The front of a robot vacuum rests on a swivelling caster. Its fork has to be hung in the chassis so that it turns freely and can't fall out when the robot is lifted.

Heights are measured from the underside of the chassis socket, upward.

- Socket: 12 mm long, bore 4.45 mm at the bottom narrowing to 4.2 mm at the top, in ABS.
- The fork is PA6. Its post, 7.8 mm across, ends at height 0 and has room for a hole 10 mm deep, made to suit.
- Access from above and below during assembly.
- The wheel's axle trails the swivel axis by 10 mm and carries up to 20 N.
- A sill can push the fork back with 40 N, 20 mm below the socket.
- Dust and mop water; 300,000 a year.

The worst moment is at the top of the fork's post: 40 N × 20 mm from the sill plus 20 N × 10 mm from the trailing wheel, 1,000 N·mm. A 4 mm pin, the largest round size that still turns in the socket, then sees 1,000 / 6.28 = 159 MPa. Stainless steel 304 bears this, and it doesn't rust in mop water.

The pin drops through the socket from above and is pressed 9.7 mm into the fork. A head 6.6 mm across and 1.5 mm high stays above the socket and carries the fork when the robot is lifted. The shank is 22 mm long, which leaves the head 0.3 mm of play, so the caster swivels freely.

A headed pin needs no clip or nut, and one blow in a cold header forms it from wire. The tip is chamfered to find the hole.

CAD program (FreeCAD, mm):

```python
"""Caster stem. z = 0 is the underside of its head, 12.3 above the underside of the socket."""

import FreeCAD as App
import Part
from FreeCAD import Vector

STEM_D = 4
STEM_L = 22


def turn(*profile):
    """A profile of points (radius, height), revolved about an upright axis."""
    points = [Vector(0, r, z) for r, z in profile]
    face = Part.Face(Part.makePolygon(points + points[:1]))
    return face.revolve(Vector(0, 0, 0), Vector(0, 0, 1), 360)


STEM_PROFILE = ((0, -STEM_L), (STEM_D / 2 - 0.3, -STEM_L), (STEM_D / 2, 0.5 - STEM_L), (STEM_D / 2, 0), (3.3, 0), (3.3, 1.2), (3, 1.5), (0, 1.5))

stem = turn(*STEM_PROFILE)

result = stem
Part.show(result)
```
